- Pivot for a swivelling arm of a vacuum gripper, four per gripper, 800 a year.
- A hollow M8 screw clamps it to the hub. The clamping force must not reach the arm, which is plastic.
- On it sit, from the hub down: the arm (16 mm thick, bore 12.3), a 1 mm washer and a disc spring of 12.2 bore. The spring is 1.6 mm free and must be held at 1.0, where its 590 N give the arm its friction.
- Two O-rings of 12 mm bore, in the arm, seal while the arm turns: the lower one on the sleeve, the upper one against the hub's face.
- Air is drawn from the arm into the screw 8 mm below the hub. A groove 17 mm across runs round the arm's bore there, so the arm's air way is open to the sleeve at any angle. The screw has a cross bore there, in a neck 6.5 mm across, and may stop at any angle.

The length does the main work. At 16 + 1 + 1 = 18 mm, the sleeve meets the hub and the screw's sealing ring just as the spring reaches 1.0 mm. Further tightening loads only the metal, so the arm's friction doesn't depend on the fitter's torque.

It is turned from stainless 304, which gives the lower O-ring a smooth face that won't rust. Outside it is 12 mm, to suit rings, washer and spring; the 8.5 mm bore clears the M8 screw.

One 3 mm hole, drilled through both walls 8 mm from the hub end, passes the air. Round the screw's neck the bore leaves a 1 mm gap all the way, so air finds the hole wherever the screw stops. The sleeve goes in hub end first, so the hole passes the squeezed lower O-ring, and sharp edges could nick it. They are therefore rounded by 0.3 mm on the outside. Chamfers of 0.4 mm at both ends help the sleeve into the O-rings.

The part in FreeCAD (millimetres):

```python
"""Pivot sleeve."""

import FreeCAD as App
import Part
from FreeCAD import Vector

ARM_ROOT = 16
PIVOT = (8.5, 12)
THRUST = (25, 1)
SPRING_H = (1, 1.6)
PIVOT_L = ARM_ROOT + THRUST[1] + SPRING_H[0]


def sleeve(bore, outside, z0, z1, lead):
    base = Vector(0, 0, z0)
    tube = Part.makeCylinder(outside / 2, z1 - z0, base).cut(Part.makeCylinder(bore / 2, z1 - z0, base))
    return tube.makeChamfer(lead, [e for e in tube.Edges if isinstance(e.Curve, Part.Circle)])


def make_pivot_sleeve():
    """The hollow screw clamps it to the hub, so that no screw load goes through the printed arm. z = 0 lies on the hub."""
    pivot = sleeve(*PIVOT, -PIVOT_L, 0, 0.4)
    hole = Part.makeCylinder(3 / 2, PIVOT[1] + 2, Vector(0, PIVOT[1] / 2 + 1, -ARM_ROOT / 2), Vector(0, -1, 0))
    pivot = pivot.cut(hole)  # clear of the seam at +x, which could upset the fillet
    pivot = pivot.makeFillet(0.3, [e for e in pivot.Edges if abs(e.CenterOfMass.y) > PIVOT[1] / 2 - 0.5])  # the hole's outer edges pass the lower O-ring
    return pivot.rotated(Vector(0, 0, 0), Vector(0, 0, 1), 90)  # turns the hole to lie along x


result = make_pivot_sleeve()
Part.show(result)
```
